- Fixed half of a folding arm's hinge, on the right rail of a spraying drone.
- Datum: centre of the 8 mm hinge pin; x outward, y forward, z up. The pin leans 9.8° forward and 2.6° inward.
- Rail: flat vertical face at x = −40. M8 bolts at (y, z) = (3, 11) and (3, −13), each in a 15 mm dowel standing 2 mm proud; M5 at (−65, 2.5) and (−65, −25.5); an 18 mm cable hole at (29, −1).
- Arm: its fork is 58.4 mm wide inside. Open, it points 39.3° forward of x, and its flat end stops 14 mm from the pin.
- Pin bushes: 10 mm outside, with 1 mm flanges.
- Latch lever: pivots parallel to the pin, 18.4 mm inboard and 57.3 mm forward of it, measured square to the pin, in 8 mm bushes; 35 mm free between its cheeks.
- Loads: 300 N upward, 570 mm out, or downward where the part serves turned over at the rear; latch 900 N.
- Power leads and an 8 mm hose pass through.
- Washed daily; 2,000 a year.

The arm's 171 N m becomes a couple of about 3.3 kN at the two bushes, so I set them as far apart as the fork allows: 58 mm over their flanges. The middle is hollow, because the leads must pass the pin. Thick walls above and below the hollow hold the bushes.

Such a hollow box with ears and a skewed face suits die-casting in A380. Everything draws along the program's x, which is square to the pin and 2.6° off the brief's x, with 0.6 to 1.5° of draft. The flange is 6 mm thick and reaches back to the M5 bolts, and two gussets tie its tail to the knuckle. Shallow 15 mm seats take the dowels, so shear doesn't rest on the bolts.

The outer face is cut off square to the open arm, 14 mm from the pin, and is the arm's stop. Two ears, 34 mm over their outsides, carry the lever. Bush seats are reamed in line, since casting alone wouldn't align them. A 12 mm hole in the side wall lets the hose in.

CAD program (CadQuery, mm):

```python
"""Right corner. The origin is the pin's centre, as in the brief, but z runs along the pin, so the axes lean with it: 9.8 degrees forward and 2.6 inward."""

import math
import cadquery as cq

BOTH = (1, -1)
RAIL_OUT = 163
BEAM_Y = 228
BEAM_Z = 566
PORT_OFF = 12
SPACER_D = 15
SPACER_SUNK = 2  # each spacer stands this far into the corner, as a hollow dowel
MAIN_BOLTS = [(BEAM_Y, BEAM_Z + way * PORT_OFF) for way in BOTH]
TAIL_BOLTS = [(160, 569.5), (160, 541.5)]
CABLE_HOLE = (254, BEAM_Z)
CABLE_HOLE_D = 18
HINGE_AT = (203, 225, 567)
HINGE_PITCH = 9.8
HINGE_LEAN = 2.6
ARM_YAW = 39.3
KNUCKLE_HALF, KNUCKLE_SEAT, KNUCKLE_R, FLANGE_T = 29, 28, 12, 6
MOUTH = 14
BUSH_D = 10
LEVER_PIVOT = (22, 56)
LEVER_BUSH_D = 8
EAR_HALF = 17
HOSE_WAY = (-20, -4)
HOSE_WAY_D = 12
BUSH_SEAT_D = 18
CORNER_END = 70

# from the brief's axes to the corner's own
TO_KNUCKLE = (
    cq.Location((0, 0, 0), (0, 1, 0), HINGE_LEAN)
    * cq.Location((0, 0, 0), (1, 0, 0), HINGE_PITCH)
    * cq.Location(tuple(-c for c in HINGE_AT))
)


def inset(points, by):
    """The polygon with every side moved inward."""
    sense = math.copysign(1, sum(a[0] * b[1] - b[0] * a[1] for a, b in zip(points, points[1:] + points[:1])))
    moved = []
    for a, b, c in zip(points[-1:] + points[:-1], points, points[1:] + points[:1]):
        m, n = (cq.Vector(p[1] - q[1], q[0] - p[0], 0).normalized() * sense for p, q in ((a, b), (b, c)))
        step = (m + n) * (by / (1 + m.dot(n)))
        moved.append((b[0] + step.x, b[1] + step.y))
    return moved


def drafted(points, x0, x1, draft):
    """A prism from x0 to x1 that narrows toward x1 by the draft angle."""
    far = inset(points, abs(x1 - x0) * math.tan(math.radians(draft)))
    return (
        cq.Workplane("YZ", origin=(x0, 0, 0))
        .polyline(points).close()
        .workplane(offset=x1 - x0)
        .polyline(far).close()
        .loft(ruled=True)
    )


def upright(points, half):
    """An upright prism, half above and half below the origin; a third number rounds that corner."""
    body = cq.Workplane("XY", origin=(0, 0, -half)).polyline([p[:2] for p in points]).close().extrude(2 * half)
    for x, y, radius in (p for p in points if len(p) == 3):
        body = body.edges(cq.selectors.NearestToPointSelector((x, y, 0))).fillet(radius)
    return body


def oblong(x0, x1, y0, y1):
    return [(x0, y0), (x1, y0), (x1, y1), (x0, y1)]


def rail_face(off=0):
    """The right rail's outer face, with the brief's y and z as its axes."""
    face = cq.Plane(origin=(RAIL_OUT + off, 0, 0), xDir=(0, 1, 0), normal=(1, 0, 0))
    return cq.Workplane(cq.Plane(TO_KNUCKLE * cq.Location(face)))


def beyond_rail(off=0):
    """A block that covers all of the corner beyond the rail's face."""
    return rail_face(off).center(*HINGE_AT[1:]).rect(300, 300).extrude(150)


def in_knuckle(x, y):
    """A place given along and across the open arm, from the pin, turned into the corner's own axes, whose x points away from the rail."""
    c, s = math.cos(math.radians(ARM_YAW)), math.sin(math.radians(ARM_YAW))
    return (x * c - y * s, x * s + y * c)


def make_right_corner():
    """The fixed half of a hinge: a hollow knuckle on a flange, with two ears for the lever."""
    back, side, mouth_side = -46, -KNUCKLE_R - 1, 43
    pivot = in_knuckle(*LEVER_PIVOT)

    flange = drafted(
        [(-75, 0), (-16, 32), (45, 32), (CORNER_END, 19), (CORNER_END, -19), (45, -32), (-16, -32), (-62, -46), (-70, -41)],
        back, -25, 0.6,
    ).cut(beyond_rail(FLANGE_T))

    nose = [
        (back, side - 2),
        (KNUCKLE_R, side + 1, KNUCKLE_R - 1),
        (KNUCKLE_R, (MOUTH - KNUCKLE_R * math.cos(math.radians(ARM_YAW))) / math.sin(math.radians(ARM_YAW)), 10),
        in_knuckle(MOUTH, 60),
        (back, 60),
    ]
    knuckle = drafted(
        oblong(side - 0.5, mouth_side, -KNUCKLE_HALF, KNUCKLE_HALF), back, KNUCKLE_R + 2, 0.8
    ).intersect(upright(nose, KNUCKLE_HALF + 1))

    room = drafted(oblong(-8, 38.5, -20.6, 20.6), back, 20, -1.2).intersect(beyond_rail(FLANGE_T))

    ear = [
        (back, 39),
        in_knuckle(MOUTH - 0.5, 39),
        (-23, pivot[1] - 8.3),
        (pivot[0] + 8, pivot[1] - 7.9, 7.5),
        (pivot[0] + 8, pivot[1] + 7.9, 7.5),
        (back, pivot[1] + 9.5),
    ]
    ears = (
        drafted(oblong(36, 70, -EAR_HALF - 0.4, EAR_HALF + 0.4), back, -8, 0.8)
        .intersect(upright(ear, 20))
        .cut(drafted(oblong(mouth_side - 1, 75, -11, 11), back, -5, -1.2))
    )

    corner = flange.union(knuckle).union(ears)
    for z, reach in ((10, -44), (-21, -50)):  # gussets
        gusset = drafted(oblong(reach, side + 2, z - 2.2, z + 2.2), back, -16, 1.5)
        corner = corner.union(
            gusset.intersect(upright([(back, reach + 1), (-36, reach + 1), (-17, side), (back, side)], 40))
        )
    corner = corner.cut(room).intersect(beyond_rail())

    # pin and lever bushes
    for way in BOTH:
        corner = corner.cut(
            cq.Workplane("XY", origin=(0, 0, way * KNUCKLE_SEAT))
            .circle(BUSH_SEAT_D / 2)
            .extrude(way * (KNUCKLE_HALF + 1 - KNUCKLE_SEAT))
        )
    corner = corner.cut(cq.Workplane("XY").circle(BUSH_D / 2).extrude(KNUCKLE_HALF, both=True))
    corner = corner.cut(
        cq.Workplane("XY").center(*pivot).circle(LEVER_BUSH_D / 2).extrude(EAR_HALF + 1, both=True)
    )

    # holes in the flange: where they leave it, diameter and depth
    for points, d, depth in (
        (MAIN_BOLTS, 8.5, FLANGE_T + 0.5),
        (TAIL_BOLTS, 5.5, FLANGE_T + 0.5),
        ([CABLE_HOLE], CABLE_HOLE_D, FLANGE_T + 0.5),
        (MAIN_BOLTS, SPACER_D, SPACER_SUNK),
    ):
        corner = corner.cut(rail_face(-1).pushPoints(points).circle(d / 2).extrude(depth + 1))

    hose_way = (
        cq.Workplane("XZ", origin=(HOSE_WAY[0], -6, HOSE_WAY[1]))
        .circle(HOSE_WAY_D / 2)
        .extrude(-6 - (side - 3))
    )
    return corner.cut(hose_way)


result = make_right_corner()
```
